Design the right-hand hanger of a tool cabinet that hangs under a bench. The cabinet is 420 mm deep and 263 mm high, is pushed in from the front, and must rest on the hanger until it is bolted. Heights are from the cabinet's underside, positions from the middle of its depth. M8 nuts sit in the cabinet's side 131.5 mm up, at 35 mm either way. More sit in an upright rib of the bench 296.5 mm up, at 90 mm either way; the rib's face stands 6 mm outside the cabinet's side and starts 264.5 mm up. The left hanger lies flat on cabinet and rib and sets the cabinet's place, and the welded cabinet's width may vary by a millimetre. This side carries 415 N, plus 120 N m when the full drawers are open. The garage is damp. 1,000 a year.

The hanger has to carry in its own plane, yet give sideways. A 2 mm plate of mild steel, 240 mm wide, does both. Held at both bolt rows, 165 mm apart, it needs at most about 90 N to move 1 mm sideways, so the bolts pull it to the cabinet's real width.

It lies flat on the cabinet's side and steps out by 4 mm above 155 mm, which with its own 2 mm reaches the rib's face. A toe of 25 mm at the bottom carries the cabinet while it slides in.

A strip 60 mm high runs on past the plate at both ends. In front it flares outward at 20 degrees to lead the cabinet in. Behind, a lug turns in 0.2 mm behind the cabinet's back and stops it where the holes meet. The holes are 10 mm, coarse for M8, to take up the rest. It is laser cut, folded on a press brake and powder coated.

CAD program (FreeCAD, mm):

```python
"""Joggled hanger. It stands off the cabinet's upper edge, so it springs to the cabinet's width. A flare leads in, and a lug stops where the holes meet."""

import FreeCAD as App
import Part
from FreeCAD import Vector
from math import isclose, radians, tan

MEDIUM = 2
GAP = 0.2
HEIGHT = 860
APRON = 60
CAB_D = 420
CAB_H = 263
HANGER_W, HANGER_BOLTS = 240, (-35, 35)
HANGER_TOE, HANGER_H, HAT_BOLTS = 25, 310, (-90, 90)
JOGGLE, JOGGLE_Z, LUG, LUG_H, LUG_Z, SLANT = 4, 155, 20, 60, 70, tan(radians(20))  # of the right hanger
HANGER_HOLE, CAB_GAP = 10, 1.5  # ISO 273 M8 coarse; room under the stiffeners
HAT_H = APRON + MEDIUM
CAB_Z = HEIGHT - HAT_H - CAB_GAP - CAB_H
HAT_BOLT_Z = HEIGHT - APRON / 2 - CAB_Z


def folded(length, t, *points, corners=0):
    """A folded sheet, centred on the XY plane. One face runs through the points, the metal lies to their left, inside radii are t."""
    p = [Vector(x, y, 0) for x, y in points]
    runs = [(b - a).normalize() for a, b in zip(p, p[1:])]
    left = [Vector(-u.y, u.x, 0) for u in runs]
    back = [p[0] + left[0] * t]
    for corner, m, n in zip(p[1:], left, left[1:]):
        back.append(corner + (m + n) * (t / (1 + m.dot(n))))
    back.append(p[-1] + left[-1] * t)

    outline = Part.makePolygon(p + back[::-1] + [p[0]])
    sheet = Part.Face(outline).extrude(Vector(0, 0, length)).translated(Vector(0, 0, -length / 2))

    # round each bend, inside and outside about one centre
    for face, other, u, v in zip(p[1:], back[1:], runs, runs[1:]):
        inside, outside = (other, face) if u.cross(v).z > 0 else (face, other)
        for corner, radius in ((inside, t), (outside, 2 * t)):
            bend = min(sheet.Edges, key=lambda edge: edge.CenterOfMass.distanceToPoint(corner))
            sheet = sheet.makeFillet(radius, [bend])
    if corners:
        sheet = sheet.makeFillet(corners, [edge for edge in sheet.Edges if isclose(edge.Length, t, abs_tol=1e-6)])
    return sheet


def hanger(*upright):
    """Bolted to a stiffener's web; the cabinet slides in on its toe."""
    plate = folded(HANGER_W, MEDIUM, (HANGER_TOE, 0), (0, 0), *upright, corners=5)
    plate = plate.rotated(Vector(0, 0, 0), Vector(1, 1, 1), 120)  # x, y, z to y, z, x
    holes = [
        Part.makeCylinder(HANGER_HOLE / 2, MEDIUM + JOGGLE, Vector(x, 0, z), Vector(0, -1, 0))
        for x, z in [(u, CAB_H / 2) for u in HANGER_BOLTS] + [(u, HAT_BOLT_Z) for u in HAT_BOLTS]
    ]
    return plate.cut(holes)


plate = hanger((0, JOGGLE_Z), (-JOGGLE, JOGGLE_Z + JOGGLE / SLANT), (-JOGGLE, HANGER_H))
mouth, stop = -HANGER_W / 2 - LUG / 2, CAB_D / 2 + GAP
lug = folded(
    LUG_H,
    MEDIUM,
    (stop, LUG),
    (stop, 0),
    (mouth, 0),
    (mouth - LUG, -LUG * SLANT),
    corners=5,
).translated(Vector(0, 0, LUG_Z))

result = plate.fuse(lug).removeSplitter()
Part.show(result)
```
